Please draw the nut that sets the slip torque of a small friction clutch on a robot joint's motor shaft. We build 150 a year.

The shaft is Ø24 there and can take any fine thread you choose; one flat, 11.5 mm from the axis, interrupts it. The nut presses on a bronze washer of Ø38. Counting from that washer's face, the next part on the shaft begins at 3.3 mm, and a brake solenoid stands 27 mm from the axis.

Below the washers a wave spring works at 290 N with a rate of about 290 N/mm. The fitter turns the nut until the clutch slips at 1.1 N m, within 0.1, then locks it with liquid threadlocker. He reaches it only from above. The shaft runs at up to 3,025 rpm.

A tenth of the torque is a tenth of the spring's force, so 29 N, or 0.1 mm of travel. With a pitch of 0.5 mm that is a fifth of a turn, which a fitter can hit by hand. So the thread is M24 × 0.5.

The nut is 3 mm high and leaves 0.3 mm to the next part. That gives six turns of thread for 290 N, which is ample even with the flat cut through them. Its outside diameter of 36 mm backs nearly the whole washer and clears the solenoid by 9 mm.

There is no room at the side for a spanner. Four Ø2 holes on a Ø30 circle take a pin spanner from above instead.

It is turned and threaded in free-cutting steel, which gives a clean fine thread, then drilled in a jig and blackened. A round nut with even holes also stays balanced at speed.

The part in build123d (millimetres):

```python
"""Large clutch nut."""

import math
from collections import namedtuple
from types import SimpleNamespace
from build123d import *

SHOULDER_OUT = 140.5
GAP = 1
LARGE = SimpleNamespace(
    name="Large", d=120, wall=4.5, bottom=-66, parting=50, top=88, cap_wall=3, cap_r=7, branch_d=118, branch=SHOULDER_OUT - 66 - GAP, neck=10, neck_d=115, spigot=106, room_x=30,
    m=4, couplers=10, coupler_l=12, web=6, out_z=-63, out_d=85, out_pilot=67, out_pcd=77, out_screws=12, out_l=12, seat=-29, ring_d=110, ring_t=26, ring_pcd=102, ring_screws=12, ring_l=35,
    front_d=92, front_t=6, seal=(35, 5), bearing=(25, 37, 7), land=28.5, lip=33, shaft_bore=21, tube=(20, 1.5),
    stator=(85, 63, 13), stack_z=-9, winding=5.5, rim=2.2, rotor_bore=51, rear=13, floor=22.5, star_d=52, star_t=2.8, pin_z=28.5, pin_d=4, solenoid=(22, 13, 12), stroke=4,
    standoff_r=47, standoffs=(22, 20, 15), board_d=106, board_flat=42, pole_pairs=(40, 64), lead_d=8, solenoid_screw=(3, 10),
    o_ring=(88, 1.5), nose_seal=(30, 4), steady=(20, 27, 4), clip=(22.9, 1.2), preload=(36.6, 31, 0.7), friction=(38, 1), shim=(36, 1), clutch=(36, 25, 0.6, 2),
    nut=(36, 3), ledge_z=30, tube_lap=6, bundle=6.2,
    ratio=120, rated=115, peak=200, speed=150)
PITCH = {2: 0.4, 3: 0.5, 4: 0.7, 5: 0.8, 6: 1, 8: 1.25, 10: 1.5, 12: 1, 20: 1.5}  # by thread diameter; M12 and M20 are fine threads
Bore = namedtuple("Bore", "at along d depth kind sink", defaults=("plain", 0))  # kind: plain, ream, dowel (reamed blind), tap, or blind (tapped blind)


def polar(r, angle):
    return r * math.cos(math.radians(angle)), r * math.sin(math.radians(angle))


def circle_of(d, count, start=0):
    return [polar(d / 2, start + 360 * k / count) for k in range(count)]


def downward(points, z, d, depth, kind="plain", sink=0):
    return [Bore((x, y, z), (0, 0, -1), d, depth, kind, sink) for x, y in points]


def drill(bores):
    """Cuts the holes into the part that is being built."""
    tools = []
    for b in bores:
        plane = Plane(b.at, z_dir=b.along)
        tool = Solid.make_cylinder(b.d / 2, b.depth, plane)
        if b.kind == "blind":
            tool += Solid.make_cylinder((b.d - PITCH[b.d]) / 2, b.depth + 3 * PITCH[b.d], plane)
        if b.sink:
            tool += Solid.make_cone(b.sink / 2 + 1, 0.5, b.sink / 2 + 0.5, plane.offset(-1))
        tools.append(tool)
    add(tools, mode=Mode.SUBTRACT)


def bevel(corners):
    """A closed outline of (r, z); a third number at a corner is its chamfer."""
    points = []
    for before, here, after in zip(corners[-1:] + corners[:-1], corners, corners[1:] + corners[:1]):
        if len(here) == 2:
            points.append(here)
            continue
        for other in (before, after):
            share = here[2] / math.dist(here[:2], other[:2])
            points.append((here[0] + (other[0] - here[0]) * share, here[1] + (other[1] - here[1]) * share))
    return points


def turn(corners, mode=Mode.ADD, on=Plane.XY):
    """Revolves an outline of (r, z) about the plane's normal."""
    face = Face(Wire.make_polygon([on.from_local_coords((r, 0, z)) for r, z in bevel(corners)]))
    revolve(face, Axis(on.origin, on.z_dir), mode=mode)


def turned(corners, bores=()):
    with BuildPart() as part:
        turn(corners)
        if bores:
            drill(bores)
    return part.part


def shaft_end(j):
    """Diameter of the rotor shaft's two ends, and the height of their flats above the axis."""
    return j.bearing[0] - 1, j.bearing[0] / 2 - 1


def clutch_nut_outline(j, bore):
    d, height = j.nut
    return [(bore / 2, 0), (d / 2, 0, 0.3), (d / 2, height, 0.3), (bore / 2, height)]


def clutch_nut_holes(j):
    """For a pin spanner."""
    return downward(circle_of((j.nut[0] + shaft_end(j)[0]) / 2, 4), j.nut[1], j.m / 2, j.nut[1])


j = LARGE

result = turned(clutch_nut_outline(j, shaft_end(j)[0]), clutch_nut_holes(j))
```
